Three contacts connect a 14.4 V battery pack to a cleaning robot; 150,000 are needed a year. Measured from the foot of its one 2.2 mm screw, each must reach a flat pad on the pack that lies 5.8 mm lower and spans 12 to 22 mm ahead. The pad is 5.6 mm wide, and the next contact is 7 mm to the side. On the way down it passes a slot 5 mm wide, from 8.5 to 21 mm ahead of the screw. The screw stands on a plastic boss of 5 mm. Up to two thin copper leads are soldered on behind the screw. The contacts carry 4 A at peak, and the pack is pushed up against them from below.

The leaf has to be spring and conductor in one, so it is phosphor bronze, 0.3 mm thick, stamped and nickel plated. It is 4.4 mm wide. That leaves 0.3 mm on each side in the slot, which stops it from swivelling on its single screw.

From a knee 4 mm ahead of the screw a 14 mm leg slopes down at 25° and meets the pad 16.7 mm out, near its middle. The toe turns up again, so the pack slides against a round bend and not a cut edge.

The leaf bends from the edge of the screw's 4 mm head, 16.7 − 2 = 14.7 mm from where it meets the pad. Its rate is about 110,000 × 4.4 × 0.3³/(4 × 14.7³) = 1.0 N/mm. The shape is that with the pack in place, so the knee must be bent about 1.2 mm further to give 1.2 N. Beside the screw hole 2.0 × 0.3 = 0.6 mm² is left for 4 A. A 1.5 mm eye in the tail takes the leads.

The model, in FreeCAD:

```python
"""Battery contact. A leaf that presses on one of the pack's terminals; the origin is under its screw."""

import math
import FreeCAD as App
import Part
from FreeCAD import Vector

SMALL_CLEAR = 2.4
PACK = (140, 48, 45)
PACK_Z = 11.2
CONTACT_T, CONTACT_W, CONTACT_TAIL, CONTACT_KNEE, CONTACT_TOE, CONTACT_SLOPE, CONTACT_R = 0.3, 4.4, 7, 4, 2.5, 25, 1.2
CONTACT_EYE = 2 - CONTACT_TAIL
CONTACT_EYE_D = 1.5
MAIN_BOARD_Z = 62


def step(point, length, angle):
    return point + Vector(length * math.cos(math.radians(angle)), 0, length * math.sin(math.radians(angle)))


def holes(shape, points, d, z0, z1):
    for x, y in points:
        shape = shape.cut(Part.makeCylinder(d / 2, z1 - z0, Vector(x, y, z0)))
    return shape


def contact_leg():
    """Corner to corner along the middle of the strip, from the knee to the pack."""
    slope, r = math.radians(CONTACT_SLOPE), CONTACT_R + CONTACT_T / 2
    return (MAIN_BOARD_Z - PACK_Z - PACK[2] + r / math.cos(slope) - r) / math.sin(slope)


def strip_side(offset):
    """One long side of the strip's section, offset upward from its middle: its edges and its two ends."""
    slope, r = math.radians(CONTACT_SLOPE), CONTACT_R + CONTACT_T / 2
    knee_centre = knee + Vector(-r * math.tan(slope / 2), 0, -r)
    toe_centre = toe + Vector(0, 0, r / math.cos(slope))
    start = Vector(-CONTACT_TAIL, 0, CONTACT_T / 2 + offset)
    k1, k2, k3 = [step(knee_centre, r + offset, a) for a in (90, 90 - CONTACT_SLOPE / 2, 90 - CONTACT_SLOPE)]
    t1, t2, t3 = [step(toe_centre, r - offset, a) for a in (-90 - CONTACT_SLOPE, -90, -90 + CONTACT_SLOPE)]
    end = step(step(toe, CONTACT_TOE, CONTACT_SLOPE), offset, 90 + CONTACT_SLOPE)
    edges = [
        Part.LineSegment(start, k1).toShape(),
        Part.Arc(k1, k2, k3).toShape(),
        Part.LineSegment(k3, t1).toShape(),
        Part.Arc(t1, t2, t3).toShape(),
        Part.LineSegment(t3, end).toShape(),
    ]
    return edges, start, end


knee = Vector(CONTACT_KNEE, 0, CONTACT_T / 2)
toe = step(knee, contact_leg(), -CONTACT_SLOPE)

top, top_start, top_end = strip_side(CONTACT_T / 2)
bottom, bottom_start, bottom_end = strip_side(-CONTACT_T / 2)
toe_end = Part.LineSegment(top_end, bottom_end).toShape()
tail_end = Part.LineSegment(bottom_start, top_start).toShape()
section = Part.Face(Part.Wire(top + [toe_end] + bottom[::-1] + [tail_end]))
section.translate(Vector(0, -CONTACT_W / 2, 0))
contact = section.extrude(Vector(0, CONTACT_W, 0))

contact = holes(contact, [(0, 0)], SMALL_CLEAR, 0, CONTACT_T)
contact = holes(contact, [(CONTACT_EYE, 0)], CONTACT_EYE_D, 0, CONTACT_T)  # the lead is soldered in here

result = contact
Part.show(result)
```
